A generator's muffler sits beside the engine and partly under the fuel tank. This part keeps hands off it and its heat away from the tank. The datum is the middle of the muffler's outer face, which stands upright.

- Muffler: 166 mm wide and 206 mm high over its rim, 77 mm thick.
- Four seats tapped M6 stand 12 mm out from the face, at ±45 mm across and ±65 mm up.
- The 25 mm tailpipe comes out 38 mm below the middle. A spark screen is clamped on it from 20 mm out and is fitted afterwards.
- The tank's floor is 141 mm above the middle; leave at least 20 mm of air.
- The muffler shakes with the engine, up to 67 times a second, and must not set this part ringing.
- 40,000 a year, for outdoor use.

Two things matter here: covering the muffler's top as well as its face, and stiffness. A flat or bent sheet has free edges that ring easily, so I draw a box from 1.5 mm DC01. Its walls hold the face stiff, and the four bolts hold it well apart. A single-cylinder engine shakes not only at its speed, here up to 67 Hz, but also at twice that, up to 133 Hz. In 1 mm sheet I estimate the box's lowest resonance at 135 Hz, so it could ring near full speed. The resonance rises with the thickness, so 1.5 mm brings it to about 200 Hz or 1.5 times the 133. A shake test has to confirm that.

The box is 176 x 226 mm and 80 mm deep. That leaves 3.5 mm of air beside the muffler's rim, 8.5 mm above it, and 28 mm from the box to the tank. The walls stop 10.5 mm short of the muffler's inner face, so the inlet side stays open.

Six slots of 56 x 6 mm, from the middle upward, let warm air out through the face. A 40 mm hole clears the tailpipe by 7.5 mm all round. Corner radii of 48 mm suit the draw, and silicone paint stands the heat.

The part in FreeCAD (millimetres):

```python
"""Heat shield. A drawn box round the muffler, held by four bolts set well apart to stiffen it.

The origin is the middle of the box's outer face, 13.5 mm out from the muffler's face; y is up and z points away from the muffler.
"""

import FreeCAD as App
import Part
from FreeCAD import Vector

LOOSE_HOLE = 8  # for M6, with play for the places of the muffler's seats
PIPE_D = 25
PIPE_OFFSET = 38
SHIELD = (176, 226, 48)
SHIELD_H = 80
SHIELD_T = 1.5  # 1 mm could ring at twice the engine's speed
SHIELD_BOLTS = (90, 130)


def rounded_box(w, h, r, bottom, top, y=0):
    box = Part.makeBox(w, h, top - bottom, Vector(-w / 2, y - h / 2, bottom))
    return box.makeFillet(r, [e for e in box.Edges if e.BoundBox.ZLength > 1])


def shield_form(inset):
    w, h, r = SHIELD
    form = rounded_box(w - 2 * inset, h - 2 * inset, r - inset, -SHIELD_H, -inset)
    top_edges = [e for e in form.Edges if e.CenterOfMass.z > -inset - 0.01]
    return form.makeFillet(9 - inset, top_edges)


SHIELD_SLOT, SHIELD_VENTS = (56, 6, 2.9), [16 * i for i in range(6)]

slot_w, slot_h, slot_r = SHIELD_SLOT
vents = [rounded_box(slot_w, slot_h, slot_r, -SHIELD_T, 0, y) for y in SHIELD_VENTS]

bolt_x, bolt_y = SHIELD_BOLTS
holes = [
    Part.makeCylinder(LOOSE_HOLE / 2, SHIELD_T, Vector(x, y, -SHIELD_T))
    for x in (-bolt_x / 2, bolt_x / 2)
    for y in (-bolt_y / 2, bolt_y / 2)
]
holes.append(
    Part.makeCylinder((PIPE_D + 15) / 2, SHIELD_T, Vector(0, -PIPE_OFFSET, -SHIELD_T))
)

result = shield_form(0).cut(shield_form(SHIELD_T))
for tool in holes + vents:
    result = result.cut(tool)

Part.show(result)
```
